At the tip of a bipolar surgical knife, current leaves a fine cutting electrode and must return through a second pole close behind it, without burning tissue there. Design that second pole. Measured from the front of the steel holder, a ceramic tube 1.1 mm thick stands out 3.7 mm. From it comes the cutting electrode, a 0.5 mm wire with a 1.2 mm head whose back is at 5.4 mm. The return lead, 0.5 mm thick over its PTFE insulation, arrives 1.25 mm off the axis. The pole must not touch holder or electrode, and all of it passes a 3.6 mm channel in saline. One for each cart makes 40 a year.

A plain ring on the ceramic tube does the whole job. It is cut from 304 needle tube, 1.2 mm inside and 2.0 mm outside, and set with ceramic cement in the 0.05 mm gap.

It is 1.7 mm long and sits from 1.0 to 2.7 mm ahead of the holder. That leaves 1 mm of bare ceramic on each side, and 2.7 mm to the electrode's head.

Its outer face has π x 2 x 1.7 = 10.7 mm², against about 6 mm² of bare electrode. The current is therefore denser at the electrode, and the tissue heats there first.

The outside diameter also suits the lead. Lying 1.25 mm off the axis, its insulation just touches the ring's surface. Bared over the ring only, its core is pressed down by the insulation's thickness and joined there, and the lead stays well within the channel.

The model, in CadQuery:

```python
"""Return ring. The knife's other pole. z runs toward the knife's tip, and the holder's front lies at z = 6.5."""

import cadquery as cq

ceramic_d = 1.1
ring_z = (7.5, 9.2)


def tube(bore, d, z0, z1):
    return cq.Workplane("XY", origin=(0, 0, z0)).circle(d / 2).circle(bore / 2).extrude(z1 - z0)


result = tube(ceramic_d + 0.1, ceramic_d + 0.9, *ring_z)
```
